This plate closes the rear of a 20,000 rpm servo motor and holds the rotor's rear bearing and the resolver. All depths are from its rear face.

It stays for good in a 39 mm housing bore, 12 mm deep. The bore has a 2.1 mm wide slot on +x, open at the rear, 10.5 mm deep and reaching to radius 22.2, to set the plate's angle. The bearing, 16 x 5 mm, ends flush at 12. A wave washer behind it needs 0.9 mm and pushes with 20 N. An 8 mm shaft passes through. The resolver's flange, 22 mm across and 2 mm thick, must stand 0.2 mm proud at the rear so that its clamp bears on it.

Screws from the rear: three M2.5 on radius 13.5 at 60, 180 and 300 degrees; two M2.5 at y ±14.5; two M3 on radius 16.5 at ±135 degrees, 7.5 mm deep. The motor leads pass in a 5.5 mm bush on radius 15.5 at -28 degrees. Yearly need: 1,000.

Bearing and resolver have to share the housing's axis, so this is a turned part in 6061-T6, with rim and bearing seat cut in one chucking.

The rim does two jobs. Its front part is a plain pilot, 0.03 mm under the bore, which centres the plate. The rear 5 mm is knurled 0.05 mm over and grips for good. A 2 mm dowel hole, reamed into the rim at 8.5 mm, takes the pin that finds the housing's slot before the knurl bites.

From the rear, a 22 mm recess 1.8 mm deep leaves the resolver's flange 0.2 mm proud. The 16 mm seat from the front is 5.9 mm deep, for bearing and washer together. The wall between has a 12.5 mm hole, which clears the shaft and backs the washer's rim. The M3 holes are blind; the M2.5 holes go right through, which is simpler to tap.

CAD program (CadQuery, mm):

```python
"""Bearing plate. The front of its rim is a pilot, with a dowel that clocks it in the housing; the rear is knurled, and is pressed in for good.

A name that ends in _Z is a station from the motor's rear face. The plate's own rear face is at station 45, and is z = 0 of the solid."""

import math
import cadquery as cq

HOUSING_Z = 45
EDGE, LEAD = 0.5, 0.3  # broken edges; small lead-ins
SLIP = 0.03  # a pilot is this much under its bore
TIGHT = 0.05
PRESS = 0.02
BEARINGS = {"688": (8, 16, 5), "6900": (10, 22, 6), "6902": (15, 28, 7), "6804": (20, 32, 7), "6002": (15, 32, 9)}  # bore, outside, width
WAVE_HIGH = 0.9
PITCH = {2: 0.4, 2.5: 0.45, 3: 0.5}
DRILL_POINT = 0.3
REAMER_TAKES, REAMER_ROOM = 0.1, 0.6  # the drill before a reamer is smaller and goes deeper
PLATE_SCREW_R, PLATE_SCREW_ANGLE, PLATE_TAP_DEEP = 16.5, 135, 7.5  # two more screws go into blind holes of the bearing plate
PLATE_D, PLATE_END_Z, PLATE_WALL_D, PLATE_KNURL_L = 39, 57, 12.5, 5
LEAD_HOLE_R, LEAD_HOLE_ANGLE, LEAD_HOLE_D = 15.5, -28, 5.5
DOWEL_D = 2
DOWEL_IN = 4.5
DOWEL_Z = 53.5
RESOLVER_FLANGE_D = 22
RESOLVER_FLANGE_T = 2
RESOLVER_FLANGE_Z = HOUSING_Z - 0.2  # proud of the bearing plate, so that the clamp bears on the flange
RESOLVER_SEAT_Z = RESOLVER_FLANGE_Z + RESOLVER_FLANGE_T
CLAMP_SCREW_R = 13.5
CLAMP_ANGLE = 60
STANDOFF_R = 14.5
REAR_BEARING_Z = PLATE_END_Z - BEARINGS["688"][2]  # the bearing's rear face; its front is flush with the plate's


def polar(r, degrees):
    return r * math.cos(math.radians(degrees)), r * math.sin(math.radians(degrees))


def contour(origin, *corners):
    """A turned contour as (diameter, z) from its piece's origin. A corner is (diameter, station), or (diameter, station, chamfer)."""
    points = []
    for k, (d, z, *broken) in enumerate(corners):
        if not broken:
            points.append((d, z - origin))
            continue
        inward = -1 if k in (0, len(corners) - 1) and broken[0] > 0 else 1  # at an end face; a bore's chamfer is negative
        for other in (k - 1, k + 1):
            to_d, to_z = corners[other][:2] if 0 <= other < len(corners) else (d + inward, z)
            step = abs(broken[0]) / math.hypot((to_d - d) / 2, to_z - z)
            points.append((d + (to_d - d) * step, z + (to_z - z) * step - origin))
    return [(round(d, 3), round(z, 3)) for d, z in points]


def turned(steps):
    """The solid that is revolved about Z from a closed contour of (diameter, z)."""
    return cq.Workplane("XZ").polyline([(d / 2, z) for d, z in steps]).close().revolve(360, (0, 0, 0), (0, 1, 0))


def drilled(d, deep, core, core_deep):
    """A blind hole down from z = 0: tapped or reamed to d, then the drill's bore and its point."""
    return turned([(0, -core_deep - DRILL_POINT * core), (core, -core_deep), (core, -deep), (d, -deep), (d, 0), (0, 0)])


def tapped(size, deep):
    return drilled(size, deep, size - PITCH[size], deep + 3 * PITCH[size])


def reamed(d, deep):
    return drilled(d, deep, round(d) - REAMER_TAKES, deep + REAMER_ROOM)


PLATE_SCREWS = [polar(PLATE_SCREW_R, way * PLATE_SCREW_ANGLE) for way in (-1, 1)]
CLAMP_SPOTS = [polar(CLAMP_SCREW_R, CLAMP_ANGLE + k * 120) for k in range(3)]
STANDOFF_SPOTS = [(0, way * STANDOFF_R) for way in (-1, 1)]
LEAD_HOLE = polar(LEAD_HOLE_R, LEAD_HOLE_ANGLE)
WAVE_Z = REAR_BEARING_Z - WAVE_HIGH
PLATE_OUT = contour(HOUSING_Z, (PLATE_D + TIGHT, HOUSING_Z, LEAD), (PLATE_D + TIGHT, HOUSING_Z + PLATE_KNURL_L), (PLATE_D - SLIP, HOUSING_Z + PLATE_KNURL_L + LEAD), (PLATE_D - SLIP, PLATE_END_Z, LEAD))
PLATE_IN = contour(HOUSING_Z, (RESOLVER_FLANGE_D, HOUSING_Z, -LEAD), (RESOLVER_FLANGE_D, RESOLVER_SEAT_Z), (PLATE_WALL_D, RESOLVER_SEAT_Z), (PLATE_WALL_D, WAVE_Z), (BEARINGS["688"][1], WAVE_Z),
                   (BEARINGS["688"][1], PLATE_END_Z, -EDGE))

plate = turned([*PLATE_OUT, *reversed(PLATE_IN)])
for x, y in PLATE_SCREWS:
    plate = plate.cut(tapped(3, PLATE_TAP_DEEP).rotate((0, 0, 0), (1, 0, 0), 180).translate((x, y, 0)))
for spots, d in ((CLAMP_SPOTS + STANDOFF_SPOTS, 2.5), ([LEAD_HOLE], LEAD_HOLE_D)):
    plate = plate.cut(cq.Workplane("XY").pushPoints(spots).circle(d / 2).extrude(PLATE_END_Z - HOUSING_Z))
plate = plate.cut(reamed(DOWEL_D - PRESS, DOWEL_IN).rotate((0, 0, 0), (0, 1, 0), 90).translate((PLATE_D / 2, 0, DOWEL_Z - HOUSING_Z)))

result = plate
```
